- Cushions the back of the forearm under the hard front cuff of a wrist exoskeleton.
- Datum: x toward the hand from the device's origin; angles from the crown of the arm.
- Seat: a cylindrical bore of radius 31.8. It reaches about 42° toward the thumb and about 77° toward the little finger.
- The cuff is wide at the rear, from about x −104, and runs on toward the hand as a narrow tongue on the crown. A separate pad begins at x −46.2.
- Five countersunk screw heads lie on the crown at x −92.1, −77.1, −62.1, −47.1 and −32.1, 0.3 below the seat. The last is under the separate pad.
- Load: up to 50 N from the forearm.
- Against skin or a thin sleeve, in sessions indoors.
- 20 a year.

The seat is wide at the rear and narrow in front, so the pad is a T. Its rear field runs from x −100 to −70 and spans 114° of the bore, from 76° on the little-finger side to 38° on the thumb's. That stops about 4° short of the cuff's rim. The front field covers 18° to each side of the crown, as far as x −48.

Together they give about 2,200 mm² round the curve, and about 1,800 mm² seen along the load, so 50 N makes about 27 kPa if it spreads evenly. The T also covers three of the screw heads and the edge of the fourth.

Foam sheet 2 mm thick stands well proud of the hard bore. It is cut flat in one piece, bent into the seat and glued, so it needs no mould.

The model, in FreeCAD:

```python
"""Wrist pad."""

import FreeCAD as App
import Part
from FreeCAD import Vector

WRIST_BORE = 31.8
PAD_T = 2.0
WRIST_PAD = [((-100.0, -70.0), (-76.0, 38.0)), ((-70.0, -48.0), (-18.0, 18.0))]  # a T: each field's ends along the arm, and in degrees from the crown
OVERRUN = 5.0  # how far the cutters reach past the pad, in mm along the arm and in degrees
radius = WRIST_BORE


def sector(rear, front, inner, outer, first, last):
    """A piece of a tube about the X axis, its angles in degrees from the crown."""
    profile = Part.Face(Part.makePolygon([
        Vector(rear, 0, inner),
        Vector(front, 0, inner),
        Vector(front, 0, outer),
        Vector(rear, 0, outer),
        Vector(rear, 0, inner),
    ]))
    profile = profile.rotated(Vector(0, 0, 0), Vector(1, 0, 0), -last)
    return profile.revolve(Vector(0, 0, 0), Vector(1, 0, 0), last - first)


(bar_rear, bar_front), (bar_first, bar_last) = WRIST_PAD[0]
(stem_rear, stem_front), (stem_first, stem_last) = WRIST_PAD[1]

# the bar's full arc over the whole length, then cut back to the stem on both sides
foam = sector(bar_rear, stem_front, radius - PAD_T, radius, bar_first, bar_last)
for first, last in [(bar_first - OVERRUN, stem_first), (stem_last, bar_last + OVERRUN)]:
    foam = foam.cut(sector(stem_rear, stem_front + OVERRUN, radius - 2 * PAD_T, radius + PAD_T, first, last))

result = foam
Part.show(result)
```
